Air at up to 10 bar has to be shut off, 60,000 guns a year, by a part that closes from behind on the sharp edge of a 4.5 mm brass bore. Behind that edge lies an 8.1 mm bore with a flat floor at 20 mm; a spring in it, 6.8 mm outside and of 0.7 mm wire, is solid at 7.7 mm and should be about 17 mm long when the valve is shut. A 2.54 mm steel stem with a knurled end, 2.7 mm across, 4.5 mm long and chamfered to a 2.3 mm end face, comes through the seat, reaches 4.15 mm behind it and pushes the part open by about 6 mm, and with 116 N if the trigger is wrenched, when the spring must not go solid.

A soft face on a hard edge seals without lapping, so I mould the part in acetal, which is also stiff enough for a press fit. A 45 degree cone, from 6.8 to 3.8 mm, finds the seat's centre by itself. The 6.8 mm flange behind it leaves 0.65 mm all round in the bore for the air.

The spring bears on the flange's back, 17.35 mm from the floor, and is centred by a spigot of about 5 mm inside its 5.4 mm coils. A tail of 3 to 3.4 mm runs on from there. It meets the floor after 7 mm of travel, with the spring still 10.3 mm long, well clear of solid. The 116 N then press on 7 mm² at the tail, about 16 MPa, and on 4.2 mm² under the stem, about 28 MPa, which acetal bears for a moment.

The stem's knurl bites into a 2.6 mm blind hole, 4.5 mm deep. Tail and spigot taper toward the rear, which is the draft for the mould.

The part in FreeCAD (millimetres):

```python
"""Poppet. z runs from the tail's end, at 0, toward the seat, whose edge meets the cone at z = 12.95 when the valve is shut."""

import FreeCAD as App
import Part
from FreeCAD import Vector

# the turned outline as (diameter, z)
POPPET = [(3, 0), (3.4, 7.3), (4.9, 7.3), (5.1, 10.3), (6.8, 10.3), (6.8, 11.8), (3.8, 13.3)]  # its tail stops it before the spring is solid
HEIGHT = POPPET[-1][1]
BORE_D, BORE_DEPTH = 2.6, 4.5  # flat-bottomed

# closed along the axis
points = [Vector(0, 0, 0), *[Vector(d / 2, 0, z) for d, z in POPPET], Vector(0, 0, HEIGHT), Vector(0, 0, 0)]
piece = Part.Face(Part.makePolygon(points)).revolve(Vector(0, 0, 0), Vector(0, 0, 1), 360)

# a flat-bottomed hole into the top
bore = Part.makeCylinder(BORE_D / 2, BORE_DEPTH + 0.1, Vector(0, 0, HEIGHT - BORE_DEPTH))

result = piece.cut(bore)
Part.show(result)
```
